The toy drone's radio works at 2.4 GHz and needs an aerial inside the plastic canopy, good for 30 m.

It is soldered into a 0.8 mm hole in a board 0.8 mm thick. From the board's top face at that hole, the canopy's inside is 11.6 mm up. Neighbouring parts and wires call for at least 8 mm of height before it may run sideways, and then one straight way is free for 24 mm. It has to keep its shape through knocks, with nothing else to hold it. 200,000 a year.

A quarter wave at 2.44 GHz is 300/(4 × 2.44) = 30.7 mm, so I make it 31 mm, measured from the board's top face along the wire.

That is too long to stand upright under 11.6 mm, so the wire is bent once. It rises to a centre height of 10 mm, turns through a 2 mm radius and runs level for another 19.9 mm. Its top stays 1.3 mm under the canopy, and its end lies 21.9 mm from the hole, inside the free way.

Copper wire of 0.6 mm solders directly, fits the hole and is stiff enough to carry itself. A tail of 1.3 mm passes the board and stands 0.5 mm out below for the joint. Cutting and one bend are all the work. The range is still to be tested, since most of the wire lies flat.

The model, in OpenSCAD:

```openscad
// Aerial.

$fn = 96;

BOARD_T = 0.8;
LEG_TAIL = 0.5;
AERIAL_D = 0.6;
AERIAL_L = 31;
AERIAL_RISE = 10;
AERIAL_BEND_R = 2;

AERIAL_TAIL = BOARD_T + LEG_TAIL;
AERIAL_RUN = AERIAL_L - (AERIAL_RISE - AERIAL_BEND_R) - PI / 2 * AERIAL_BEND_R;

eps = 0.01;

module aerial() {
    // upright leg
    translate([0, 0, -AERIAL_TAIL])
        cylinder(h = AERIAL_TAIL + AERIAL_RISE - AERIAL_BEND_R + eps, d = AERIAL_D);

    // bend
    translate([AERIAL_BEND_R, 0, AERIAL_RISE - AERIAL_BEND_R])
        rotate([90, 0, 0])
            rotate([0, 0, 90])
                rotate_extrude(angle = 90)
                    translate([AERIAL_BEND_R, 0])
                        circle(d = AERIAL_D);

    // level run
    translate([AERIAL_BEND_R - eps, 0, AERIAL_RISE])
        rotate([0, 90, 0])
            cylinder(h = AERIAL_RUN + eps, d = AERIAL_D);
}

aerial();
```
